- Fixed jaw of garden shears; it cradles an 18 mm stem while a blade slides past. Wet use; 200,000 a year.
- Datum, in mm, jaws shut: pivot (0, 0), x to the tip, y up. The blade rubs at z = 0; the hook lies below.
- Blade edge: R49 about (23.3, 29), ending at (58.2, −5.3). Cover it when shut. It opens 39°.
- Pivot bolt: 6.94 shank, flats 6.0 apart facing −15°. It mustn't turn.
- Handle: 3.76 slot; 3.2 rivets at (−19, 15) and (−35, 20.3).
- Spring: 10.5 bore, centre (−28.5, 5.5), axis at 79°; its upper end is 6.5 from centre and needs locating.
- The blade lever's lug sweeps outside radius 9.5; stop it at 253°.
- The levers close 1.3° past shut, to free a latch. Stop them there, against the tongue that the blade lever has in the spring's lower end.
- Worst load: 1.0 kN from the stem near (44, −12), against 300 N at x = −100.

The hook bends more than it cuts, so it is C45 tempered to about 48 HRC. It is blanked from plate, drilled while soft, with the bolt's seat then broached to its flats, hardened and ground to 3.5 mm, which slides into the handle's slot.

The concave edge has a 35 mm radius and leaves a mouth of about 20 mm at 39°. That hollow leaves the jaw 5.9 mm deep at x = 30. The stem's load bends it with 15.4 N·m there, about 850 MPa, which this temper carries. A 60° bevel on the rear face leaves a 2 mm land along the edge.

The bolt's seat is 7.05 mm across with flats 6.1 mm apart, so the shank drops in but can't spin. Round the pivot the heel is cut back to a radius of 8.5 mm, which clears the lug. A shoulder out to 14.2 mm then stops it. A tongue 6.2 mm wide at its root enters the spring.

The model, in CadQuery:

```python
"""Hook."""

import cadquery as cq
from math import cos, radians, sin, tan

UPPER, LOWER = 1, -1  # the upper handle carries the hook, the lower one the blade
PLATE = 3.5  # blade and hook, as ground
SQUEEZE = 1.3  # degrees that the levers close past shut, to free the latch
KEY_HOLE, KEY_HOLE_FLATS = 7.05, 6.1  # the seat of the pivot bolt's shank and its two flats
FLATS_ANGLE = -15
SPRING_L = 13
SPRING_ARM, SPRING_LEAN, SEAT_W = 29, 11, 14
TONGUE_ROOT, TONGUE_TIP, TONGUE_CORNER = 6.2, 5.6, 0.8  # a tongue enters each end of the spring
TONGUE_TRIM = 0.1  # degrees a side, by which a handle's trimmed edge stands proud at the closing stop
RIVET_HOLE = 3.2
RIVETS = {UPPER: [(-19, 15), (-35, 20.3)], LOWER: [(-23.2, -6.8), (-40, -6.5)]}
HOOK_BEVEL, HOOK_LAND = 60, 2  # along the concave edge, on the rear face
BOSS_R, STOP_ANGLE, STOP_REACH = 8.5, 253, 14.2  # the hook's shoulder, which ends the opening
STOP_COAT = 0.3  # degrees that the powder coat takes up at the lug


def polar(reach, angle, radius=0):
    """A corner measured from the pivot."""
    return reach * cos(radians(angle)), reach * sin(radians(angle)), radius


def measured(origin, lean, x, y, radius):
    """A corner measured from an origin, along axes that are turned by lean."""
    c, s = cos(radians(lean)), sin(radians(lean))
    return origin[0] + x * c - y * s, origin[1] + x * s + y * c, radius


def by_spring(x, y, radius=0):
    return measured(polar(-SPRING_ARM, -SPRING_LEAN), -SPRING_LEAN, x, y, radius)


def seat(side):
    """The spring's seat and tongue, from front to rear. The tongues meet end to end, on bare steel, as the closing stop"""
    level, slope = side * SPRING_L / 2, side * tan(radians(SQUEEZE / 2 + TONGUE_TRIM))
    root, tip = TONGUE_ROOT / 2, TONGUE_TIP / 2
    tongue = [(root, level), (tip, (SPRING_ARM - tip) * slope), (-tip, (SPRING_ARM + tip) * slope), (-root, level)]
    return [by_spring(SEAT_W / 2, level, 1), *(by_spring(x, y, TONGUE_CORNER) for x, y in tongue), by_spring(-SEAT_W / 2, level, 1)]


HOOK_HEEL = [(-17.4, 7.8, 4), (-15, 2.4, 2), polar(BOSS_R + 0.2, 170, 1.5), polar(1.2 * BOSS_R, 214, BOSS_R),
             polar(BOSS_R, STOP_ANGLE + STOP_COAT, 0.8), polar(STOP_REACH, STOP_ANGLE + STOP_COAT, 0.8)]
HOOK_BACK = [(7, -19.6, 36), (25, -22.9, 46), (47.2, -17.1, 50), (60.9, -5.3, 2.2), (57.6, -2.4, 2)]
HOOK_THROAT = [(38.5, -20.5, 35), (10, -10.6, 7), (11.5, 7, 10)]
HOOK_NECK = [(-2, 15.3, 20)]
HOOK_TANG = [(-11.6, 18, 20), (-37, 25.3, 6), (-41, 25.2, 2), (-41, 14, 2), *seat(UPPER)[::-1]]


def rounded(before, corner, after):
    """The start, middle and end of the arc that rounds a corner."""
    point, radius = cq.Vector(*corner[:2]), corner[2]
    back = (cq.Vector(*before[:2]) - point).normalized()
    ahead = (cq.Vector(*after[:2]) - point).normalized()
    half = back.getAngle(ahead) / 2
    start = point + back * (radius / tan(half))
    middle = point + (back + ahead).normalized() * (radius / sin(half) - radius)
    end = point + ahead * (radius / tan(half))
    return [(p.x, p.y) for p in (start, middle, end)]


def outline(corners):
    """The closed wire through a list of rounded corners."""
    wire = cq.Workplane("XY")
    for i, corner in enumerate(corners):
        start, middle, end = rounded(corners[i - 1], corner, corners[(i + 1) % len(corners)])
        wire = wire.lineTo(*start) if i else wire.moveTo(*start)
        wire = wire.threePointArc(middle, end)
    return wire.close()


def hook_edge(stop):
    """The hook's concave edge, from its tip to a stop on the way to its throat."""
    start, middle, end = rounded(HOOK_BACK[-1], *HOOK_THROAT[:2])
    return (
        cq.Workplane("XY")
        .moveTo(*HOOK_BACK[-1][:2])
        .lineTo(*start)
        .threePointArc(middle, end)
        .lineTo(*stop)
        .wire()
    )


# the bevel ends just short of the throat
bevel_w = (PLATE - HOOK_LAND) / tan(radians(HOOK_BEVEL))
bevel_end = hook_edge(HOOK_THROAT[1][:2]).val().positionAt(0.88)
tip_x, tip_y = HOOK_BACK[-1][:2]
along_x, along_y = HOOK_THROAT[0][0] - tip_x, HOOK_THROAT[0][1] - tip_y
across = cq.Plane(origin=(tip_x, tip_y, 0), xDir=(-along_y, along_x, 0), normal=(along_x, along_y, 0))
bevel = (
    cq.Workplane(across)
    .polyline([(0, -HOOK_LAND), (-1, -PLATE), (bevel_w, -PLATE)])
    .close()
    .sweep(hook_edge((bevel_end.x, bevel_end.y)), transition="transformed")
)

key_hole = (
    cq.Workplane("XY")
    .circle(KEY_HOLE / 2)
    .extrude(-PLATE)
    .intersect(
        cq.Workplane("XY")
        .transformed(rotate=(0, 0, FLATS_ANGLE))
        .rect(KEY_HOLE_FLATS, 2 * KEY_HOLE)
        .extrude(-PLATE)
    )
)

hook = (
    outline(HOOK_HEEL + HOOK_BACK + HOOK_THROAT + HOOK_NECK + HOOK_TANG)
    .extrude(-PLATE)
    .cut(bevel)
    .cut(key_hole)
    .pushPoints(RIVETS[UPPER])
    .hole(RIVET_HOLE)
)

result = hook
```
